A 30-litre glue tank hangs through a hole in a cabinet's 2 mm deck, and it needs a rim to hang by and to seal its lid on.

- Tank shell: 300 mm outside diameter, 2 mm wall, stainless. The rim joins it tightly, since the tank works under vacuum.
- Deck hole: 308 mm. Six 6.6 mm holes in the deck lie on a 163 mm radius, evenly spaced.
- Above come a soft gasket, 2 mm thick when squeezed, and a 6 mm lid with matching holes. M6 x 25 screws rise from under the deck and must stay put when the lid comes off; wing nuts hold the lid.
- Loads: about 650 N of weight, and 7.1 kN from the lid under full vacuum.
- It is scrubbed with solvent.
- 120 a year.

Stainless 304 welds to the shell and stands the solvent. A flat ring can be cut by laser with all its holes in one go: 350 mm outside, 300.2 mm inside to slip over the shell, 6 mm thick.

The outside diameter lets it lie 21 mm over the deck hole's edge all round, and leaves 9 mm of metal outside each M6 thread.

The six holes are tapped. Each screw comes up through the deck, clamps the deck to the ring, and then stands up as the lid's stud. One screw does both jobs and stays in place when the wing nut is off. Above deck, ring, gasket and lid, 9 mm of it is left for the nut.

Under vacuum the lid presses with 7.1 kN, or 7.5 N per mm around the shell. About 10 mm out from the weld that bends the ring with 75 N mm per mm, 12.5 MPa at 6 mm thick.

The model, in CadQuery:

```python
"""Tank A flange."""

import cadquery as cq

TANK_A = dict(d=300, bolts=(6, 163))  # 30 litres; bolts: count, radius
TANK_RIM = 25
TANK_FLANGE = 6

tank = TANK_A
bore = TANK_A["d"] + 0.2
thickness = TANK_FLANGE
hole = 6
count, radius = tank["bolts"]

result = (
    cq.Workplane("XY")
    .circle(tank["d"] / 2 + TANK_RIM)
    .circle(bore / 2)
    .extrude(thickness)
    .faces(">Z")
    .workplane(origin=(0, 0, thickness))
    .polarArray(radius, 0, 360, count)
    .hole(hole)
)
```
